Could you draw the piece that carries a servo motor off the end of a wheel hub? 300 a year; zero is the hub's end face, outward positive.

The hub has a 70 mm bore and four M6 threads on a 90 circle at 45 degrees. The motor has an 80 mm square flange, a 70 mm pilot 3 high, matching clearance holes and a shaft 35 long. The driven shaft ends at −12.5, and the two shafts mustn't touch. A 40 mm coupling joins them and reaches out to +21. A plug and a breather, with heads up to 9.5 mm across, sit on the hub's face 46 mm above and below the axis and must stay reachable. A swing arm's face lies at −1 around the hub.

The motor weighs 4.1 kg, gives 12 N m at its peak, and rides on an arm that takes knocks.

Length comes first. The coupling reaches 21 mm and the motor's pilot takes 3, so 25 mm leaves 1 mm between them. The motor's shaft then ends at −10, 2.5 mm from the driven one.

The outline follows the motor's 80 mm square. Its edge is 40 mm from the axis, and the plug's head begins at 41.25, so a key still gets in. The corners are cut by 4 mm.

A 69.96 mm pilot, 3 high, enters the hub, and a 70 mm recess, 4 deep, takes the motor, so both shafts line up without adjustment. The 62 mm bore clears the coupling by 11 mm all round. Four 6.6 mm holes let long screws run from the motor's flange into the hub and clamp everything at once.

It is milled from 6061-T6 plate and anodised black: light, since it hangs out with the motor, and free of tooling.

The part in FreeCAD (millimetres):

```python
"""Motor adapter."""

import math
import FreeCAD as App
import Part
from FreeCAD import Vector

LEAD = 0.5  # lead-in chamfer
SLIP = 0.04  # off a pilot's diameter
CLEAR = {4: 4.5, 5: 5.5, 6: 6.6, 8: 9, 10: 11}
MOTOR_FRAME = 80
MOTOR_CORNER = 4
MOTOR_PILOT = 70
MOTOR_PCD = 90
ADAPTER_L, ADAPTER_BORE, ADAPTER_PILOT_H, ADAPTER_RECESS = 25, 62, 3, 4


def polar(radius, angle):
    return radius * math.cos(math.radians(angle)), radius * math.sin(math.radians(angle))


def bolt_circle(pcd, count, start=0):
    return [polar(pcd / 2, start + 360 * k / count) for k in range(count)]


MOTOR_HOLES = bolt_circle(MOTOR_PCD, 4, 45)


def motor_frame(size, corner):
    """A servo's square section: corners cut off."""
    a = size / 2
    b = a - corner
    points = [(a, -b), (a, b), (b, a), (-b, a), (-a, b), (-a, -b), (-b, -a), (b, -a)]
    return Part.Face(Part.makePolygon([Vector(x, y, 0) for x, y in points + points[:1]]))


pilot = MOTOR_PILOT - SLIP
down = Vector(0, 0, -1)
top = Vector(0, 0, ADAPTER_L)

adapter = motor_frame(MOTOR_FRAME, MOTOR_CORNER).extrude(top)
adapter = adapter.multiFuse([
    Part.makeCylinder(pilot / 2, ADAPTER_PILOT_H - LEAD, Vector(0, 0, 0), down),
    Part.makeCone(pilot / 2 - LEAD, pilot / 2, LEAD, Vector(0, 0, -ADAPTER_PILOT_H)),
]).removeSplitter()

adapter = adapter.cut(Part.makeCylinder(ADAPTER_BORE / 2, ADAPTER_L + ADAPTER_PILOT_H + 2, Vector(0, 0, -ADAPTER_PILOT_H - 1)))
adapter = adapter.cut(Part.makeCylinder(MOTOR_PILOT / 2, ADAPTER_RECESS, top, down))
# The 90 degree countersink breaks the edge of the recess and that of the bore below it
sink = MOTOR_PILOT / 2 + LEAD
adapter = adapter.cut(Part.makeCone(sink, 0, sink, top, down))

for x, y in MOTOR_HOLES:
    adapter = adapter.cut(Part.makeCylinder(CLEAR[6] / 2, ADAPTER_L + 2, Vector(x, y, -1)))

result = adapter.removeSplitter()
Part.show(result)
```
